Each arm of a hexacopter ends in a pod, and its upper half carries the motor: a flat face 42 mm above the arm's axis, four M4 screws on a 40 mm circle that clamp 8 mm metal spacers onto a 52 mm plate inside, and a shaft end with its retaining ring, 18 mm across, that turns 3.5 mm below that face. The arm is a 32 mm tube that stops 72 mm short of the rotor axis (the datum), with a 4 mm hole in its top at 100 mm; the lower half, 105 mm across, meets this one at the tube's axis, is bonded to it all round and is held by three M3 screws at 39 mm radius. The motor's plug needs a 9 x 20.5 mm slot at 36 mm radius, 30 degrees off the arm (a rubber grommet bedded in sealant then closes it round the leads), thrust is 74 N upward, rain must stay out, and 2,400 are built a year.

With 2,400 a year a mould pays, and PA6-GF30 gives a light shell with 1.5 mm walls. It parts at the tube's axis, so the barrel and the half-round neck both open downward.

The neck beds the tube from 88 to 150 mm, a 62 mm bond, and two ribs hold its end. At the tube's end the thrust bends the pod with 74 x 72 = 5.3 N m, and the neck flares from there into the barrel. A moulded peg drops into the tube's hole and keeps the motor upright.

The roof takes the motor's pull near its centre. Six ribs, 10.5 mm deep, carry this out to the wall. The screw holes are 8.2 mm, so that the spacers fit and the screws do not squeeze nylon.

A closed cup, 21 mm wide and 5 mm deep, clears the turning shaft by 1.5 mm and keeps water out of the pod. Three bosses take inserts for the lower half's screws.

The part in build123d (millimetres):

```python
"""Pod top."""

import functools
import math
from build123d import *

DRAFT = 0.6  # ribs, bosses and cores
RIB = 1  # at its tip
CORNER_R, ROOT_R = 0.8, 0.5  # inside corners of mouldings: between walls, and at the roots of ribs and bosses
GLUE = 0.1  # bond line
M3_CLEAR = 3.4
INSERT_L = 6
M3_INSERT = 4
BOSS_D = 7.5
TUBE_D = 32
POD_D, POD_TOP_D, POD_BOTTOM_D, POD_TOP, POD_BOTTOM, POD_EDGE = 105, 96, 102, 42, -29, 3
POD_RAKE = 7  # the underside rises outward
POD_WALL, POD_FLOOR, POD_RECESS_D = 1.5, -19, 88
NECK = [(-122, 17.2, 17.2, 17.2), (-104, 17.5, 17.5, 17.5), (-88, 18.6, 18.3, 18.5), (-74, 21, 20, 21), (-62, 25, 23, 24.5), (-51, 30.5, 28, 29), (-41, 36, 33, 31), (-28, 41, 36, 30)]  # x, half width, above, below
CUFF_D, CUFF_END = 34.2, -150
TUBE_STOP, POD_SADDLE = -72, -80
PEG_AT, PEG_D, PEG_H = -100, 4, 2  # clock the pod's halves on the tube
POD_POST_R = 39
SHAFT_CUP_D = 21
SHAFT_CUP_H = 5
LEAD_R = 36
LEAD_ANGLE = 150
LEAD_SLOT = (9, 20.5)
SEAT_D, LIMITER_D = 52, 8
MOTOR_PCD = 40  # four M4


def sin(angle):
    return math.sin(math.radians(angle))


def cos(angle):
    return math.cos(math.radians(angle))


def tan(angle):
    return math.tan(math.radians(angle))


def circle_of(radius, count, start=0):
    return [(radius * cos(start + 360 * k / count), radius * sin(start + 360 * k / count)) for k in range(count)]


def turned(profile):
    """A solid of revolution about z, through (diameter, z) points."""
    with BuildPart() as round_part:
        with BuildSketch(Plane.XZ):
            Polygon(*[(d / 2, z) for d, z in profile], align=None)
        revolve(axis=Axis.Z)
    return round_part.part


def posts(places, d, tip, root, draft=DRAFT, edge=0):
    """Drafted bosses or core pins: d across at the height tip, where the edge may be round, and wider toward root."""
    with BuildPart() as post:
        add(turned([(0, tip), (d, tip), (d + 2 * tan(draft) * abs(root - tip), root), (0, root)]))
        if edge:
            fillet(post.edges().sort_by(Axis.Z)[-1 if tip > root else 0], edge)
    return [Pos(x, y) * post.part for x, y in places]


def rib(a, b, tip, root, thick=RIB, draft=DRAFT):
    """A drafted rib between two points of the plan."""
    a, b, spread = Vector(*a, root), Vector(*b, root), 2 * tan(draft) * abs(root - tip)
    with BuildPart() as web:
        with BuildSketch():
            Rectangle((b - a).length + spread, thick + spread)
        extrude(amount=abs(root - tip), taper=draft)
    return Plane((a + b) / 2, x_dir=b - a, z_dir=(0, 0, tip - root)) * web.part


def rod(d, start, end):
    """A cylinder between two points."""
    way = Vector(end) - Vector(start)
    return Solid.make_cylinder(d / 2, way.length, Plane(start, z_dir=way))


def cylinders(places, d, low, high):
    return [rod(d, (x, y, low), (x, y, high)) for x, y in places]


def roots(builder):
    """The edges in which the last feature meets what was there, but for those in the arm plane, where the moulds part."""
    return builder.edges(Select.NEW).filter_by(lambda edge: abs(edge.center().Z) > 0.01)


def horn(rows, side, inset=0):
    """A flared stub along x through oval sections, as high as its upper (1) or lower (-1) half."""
    sizes = [(x, wide, above if side > 0 else below) for x, wide, above, below in rows]
    with BuildPart() as flare:
        for k, (x, *halves) in enumerate(sizes):
            before, after = sizes[max(k - 1, 0)], sizes[min(k + 1, len(sizes) - 1)]
            wide, high = (half - inset * math.hypot(1, (after[i] - before[i]) / (after[0] - before[0])) for i, half in enumerate(halves, 1))
            with BuildSketch(Plane.YZ.offset(x)):
                with BuildLine():
                    Spline(*[(wide * sin(a), -side * high * cos(a)) for a in range(0, 360, 20)], periodic=True)
                make_face()
        loft()
    return flare.part


@functools.cache
def pod_form(side, inset=0):
    """The upper (1) or lower (-1) half of the barrel with its flared neck; it runs on past the arm plane."""
    end, end_d = (POD_TOP, POD_TOP_D) if side > 0 else (POD_BOTTOM - 0.6 * POD_D * tan(POD_RAKE), POD_BOTTOM_D)
    waist, rim, end = POD_D / 2 - inset, end_d / 2 - inset, end - side * inset
    with BuildPart() as form:
        with BuildSketch(Plane.XZ):
            with BuildLine():
                ThreePointArc((waist, -side), (waist - 0.35 * (waist - rim), end / 2), (rim, end))
                Polyline((rim, end), (0, end), (0, -side), (waist, -side))
            make_face()
        revolve(axis=Axis.Z)
        if side < 0:
            split(bisect_by=Plane((0, 0, POD_BOTTOM + inset), z_dir=(-sin(POD_RAKE), 0, cos(POD_RAKE))), keep=Keep.TOP)
        fillet(form.faces().filter_by(GeomType.PLANE).sort_by(Axis.Z)[-1 if side > 0 else 0].edges(), POD_EDGE - inset)
        add(horn(NECK[2:] if inset else NECK, side, inset))
        if not inset:
            fillet(form.edges(Select.NEW).filter_by(lambda edge: side * edge.center().Z > 0), CORNER_R)
            add(rod(CUFF_D, (CUFF_END, 0, 0), (NECK[0][0] + 1, 0, 0)))
        if side < 0:  # recess for the heat sink
            recess, floor = POD_RECESS_D + 2 * inset, POD_FLOOR + inset
            add(posts([(0, 0)], recess, floor, end - 3, 2, CORNER_R + inset), mode=Mode.SUBTRACT)
            if inset:
                fillet(form.edges(Select.NEW), CORNER_R)
    return form.part


POD_POSTS = circle_of(POD_POST_R, 3)
MOTOR_SCREWS = circle_of(MOTOR_PCD / 2, 4, 45)
LEAD_AT = (LEAD_R * cos(LEAD_ANGLE), LEAD_R * sin(LEAD_ANGLE))
LEAD_PLACE = Pos(*LEAD_AT) * Rot(Z=LEAD_ANGLE)


def shaft_cup(wall=0):
    """The closed hollow in the pod's top that clears the end of the shaft"""
    return posts([(0, 0)], SHAFT_CUP_D + 2 * wall, POD_TOP - SHAFT_CUP_H - wall, POD_TOP, 2, CORNER_R + wall)


def pod_half(side, ribs):
    half = Keep.TOP if side > 0 else Keep.BOTTOM
    with BuildPart() as room:
        add(pod_form(side, POD_WALL))
        split(bisect_by=Plane.XY, keep=half)
        add(ribs + [rib((x, -TUBE_D), (x, TUBE_D), -side, side * TUBE_D, thick) for x, thick in ((POD_SADDLE, RIB), (TUBE_STOP, 2 * RIB))], mode=Mode.SUBTRACT)
        fillet(roots(room), ROOT_R)
    with BuildPart() as shell:
        add(pod_form(side))
        split(bisect_by=Plane.XY, keep=half)
        add(room.part, mode=Mode.SUBTRACT)
        add(rod(TUBE_D + 2 * GLUE, (CUFF_END - 1, 0, 0), (TUBE_STOP, 0, 0)), mode=Mode.SUBTRACT)
        add(rod(TUBE_D - 3, (TUBE_STOP - 1, 0, 0), (TUBE_STOP + 3, 0, 0)), mode=Mode.SUBTRACT)
        tip = TUBE_D / 2 - PEG_H
        with Locations((PEG_AT, 0)):  # the peg in the tube's cross hole
            add(turned([(d, side * z) for d, z in ((0, tip), (PEG_D - 1, tip), (PEG_D - 0.06, tip + 0.8), (PEG_D - 0.06, TUBE_D / 2 + 0.6), (0, TUBE_D / 2 + 0.6))]))
    return shell.part


@functools.cache
def make_pod_top():
    gussets = [rib(a, b, POD_TOP - 12, POD_TOP) for a, b in zip(circle_of(SEAT_D / 2 + ROOT_R + 0.5, 6), circle_of(POD_D / 2, 6))]
    with BuildPart() as shell:
        add(pod_half(1, gussets + shaft_cup(POD_WALL) + posts(POD_POSTS, BOSS_D - 0.5, 0, POD_TOP)))
        add(cylinders(POD_POSTS, M3_INSERT, 0, INSERT_L + 1) + posts(POD_POSTS, M3_CLEAR - 0.1, POD_TOP - POD_WALL, INSERT_L), mode=Mode.SUBTRACT)
        add(shaft_cup() + cylinders(MOTOR_SCREWS, LIMITER_D + 2 * GLUE, POD_TOP - 2 * POD_WALL, POD_TOP), mode=Mode.SUBTRACT)
        with BuildSketch(Plane.XY.offset(POD_TOP)), Locations(LEAD_PLACE):
            RectangleRounded(*LEAD_SLOT, 2)
        extrude(amount=-2 * POD_WALL, mode=Mode.SUBTRACT)
    return shell.part


result = make_pod_top()
```
